Four upright posts guide the lifting plate of a rack-carrying robot. Each needs a foot that holds it square on the steel bed; that makes 4,000 a year.

The bed's machined seat is z = 0 and the post's axis the centre. The post is hardened 30 mm shafting, ground to h6. It passes through the foot and 9 mm into a hole in the bed. A stop sleeve, 31 mm inside and 38 mm outside, slips over the post and stands on the foot.

A washer on the post's top stops the lift. If the drive runs against it at its current limit, each post is pulled up with 11.7 kN. At the lower stop the sleeve presses down with 7 kN. Braking adds 0.4 kN sideways, 200 mm above the bed.

A frame wall stands 37 mm from the axis. The post must not work loose, and its hardened surface cannot be threaded or cross-drilled at this end.

A post that cannot be drilled is best held by its own surface, so the foot is pressed on. I bore it to 29.93 mm H7. Even at 0.03 mm tight, the pressure is about 56 MPa over a 39.5 mm grip, which holds 56 × 3,720 × 0.1 = 21 kN against 11.7 kN.

That grip sets the height at 40 mm and also keeps the post upright under side load. The body is 44 mm across, which gives the fit 7 mm of wall and the sleeve a full seat.

The foot is turned from C45 bar, flange and bore in line. The flange is 68 mm across and 10 mm thick, and stops 3 mm short of the frame wall. Four M6 screws on a 56 mm circle take 2.9 kN each in the worst pull, and their heads clear the body by 1 mm. The bore's upper end has a 0.5 mm lead-in.

The part in CadQuery (millimetres):

```python
"""Post foot."""

import cadquery as cq

POST_D = 30
POST_FOOT_H = 40
GUIDE_FLANGE = 68
GUIDE_FLANGE_T = 10
GUIDE_D = 44
FOOT_BORE = POST_D - 0.07  # bored H7, it presses on the h6 post and holds it down against the upper stop

# Half section as (radius, z), revolved about z
profile = [
    (FOOT_BORE / 2, 0),
    (GUIDE_FLANGE / 2, 0),
    (GUIDE_FLANGE / 2, GUIDE_FLANGE_T),
    (GUIDE_D / 2, GUIDE_FLANGE_T),
    (GUIDE_D / 2, POST_FOOT_H),
    ((FOOT_BORE + 1) / 2, POST_FOOT_H),
    (FOOT_BORE / 2, POST_FOOT_H - 0.5),
]

result = (
    cq.Workplane("XZ")
    .polyline(profile)
    .close()
    .revolve(360, (0, 0), (0, 1))
    .cut(
        cq.Workplane("XY")
        .polarArray(56 / 2, 45, 360, 4)
        .circle(6.6 / 2)
        .extrude(GUIDE_FLANGE_T)
    )
)
```
